- Job: the crosswise members of a small outdoor robot cart's frame. One design serves all eight places.
- Each end meets a flat face of a slotted 30 × 30 mm member. The two faces are 350 mm apart.
- Those members have a slot 8.2 mm wide on the joint's centre line, with lips 2 mm thick and a 16.5 mm wide cavity behind. A 6 mm hole runs right through them on the same line.
- Decks, brackets and plates are fixed anywhere along the top, bottom and sides, with M4 or M6 screws.
- Worst load: one of the rails carries most of a swivel caster. With the caster trailing outward, a 3 g jolt puts 540 N on that rail, taken at mid-span.
- Outdoors, damp and dusty.
- 80 a year, with no tooling of their own.

Fixings may land anywhere on four sides, so the rail is slotted 30 mm profile in 6063, matching its neighbours. It is sawn to 350 mm against a stop and anodised.

The joint has to hide inside the neighbour. The core is therefore tapped M8 at both ends, 22 mm deep. An M8 × 20 button head sits behind the 2 mm lips, where its 14 mm head fits the 16.5 mm cavity, and 18 mm of thread engages. The key reaches it through the neighbour's 6 mm hole.

Bending is no concern. 540 N at the middle of 350 mm gives 47 N m. The section's second moment is about 28,000 mm⁴, so the stress is about 25 MPa.

Both ends are alike and there are no cross holes, so the rail can't be fitted the wrong way round.

CAD program (build123d, mm):

```python
"""End rail."""

from build123d import *

PROFILE, PROFILE_R, SLOT_R = 30, 2, 0.5
SLOT_W, LIP, CAVITY_W, SLOT_DEPTH, SLOT_FLOOR_W = 8.2, 2, 16.5, 9, 9.4
CORE_D, VOID_D, VOID_AT = 6.8, 4.2, 11.6
HALF = PROFILE / 2
CORE_THREAD = 22
WIDTH = 410
END_RAIL = WIDTH - 2 * PROFILE


def circles(points, diameter, z=0):
    with BuildSketch(Plane.XY.offset(z)) as sketch:
        with Locations(*points):
            Circle(diameter / 2)
    return sketch.sketch


def mirrored(right_half):
    """An outline that is symmetric about x = 0."""
    return [*right_half, *((-x, y) for x, y in reversed(right_half))]


def profile_section():
    slope = (CAVITY_W - SLOT_FLOOR_W) / 2
    slot = mirrored([(SLOT_W / 2, HALF + 1), (SLOT_W / 2, HALF - LIP), (CAVITY_W / 2, HALF - LIP), (CAVITY_W / 2, HALF - SLOT_DEPTH + slope), (SLOT_FLOOR_W / 2, HALF - SLOT_DEPTH)])
    with BuildSketch() as section:
        Rectangle(PROFILE, PROFILE)
        with PolarLocations(0, 4):
            Polygon(*reversed(slot), align=None, mode=Mode.SUBTRACT)
        fillet([v for v in section.vertices() if min(abs(v.X), abs(v.Y)) > HALF - 1], PROFILE_R)
        fillet([v for v in section.vertices() if min(abs(v.X), abs(v.Y)) < CAVITY_W / 2 + 1], SLOT_R)
        Circle(CORE_D / 2, mode=Mode.SUBTRACT)
        with GridLocations(2 * VOID_AT, 2 * VOID_AT, 2, 2):
            Circle(VOID_D / 2, mode=Mode.SUBTRACT)
    return section.sketch


length = END_RAIL

with BuildPart() as rail:
    extrude(profile_section(), amount=length)
    extrude(circles([(0, 0)], 8), amount=CORE_THREAD, mode=Mode.SUBTRACT)
    extrude(circles([(0, 0)], 8, length), amount=-CORE_THREAD, mode=Mode.SUBTRACT)

result = rail.part
```
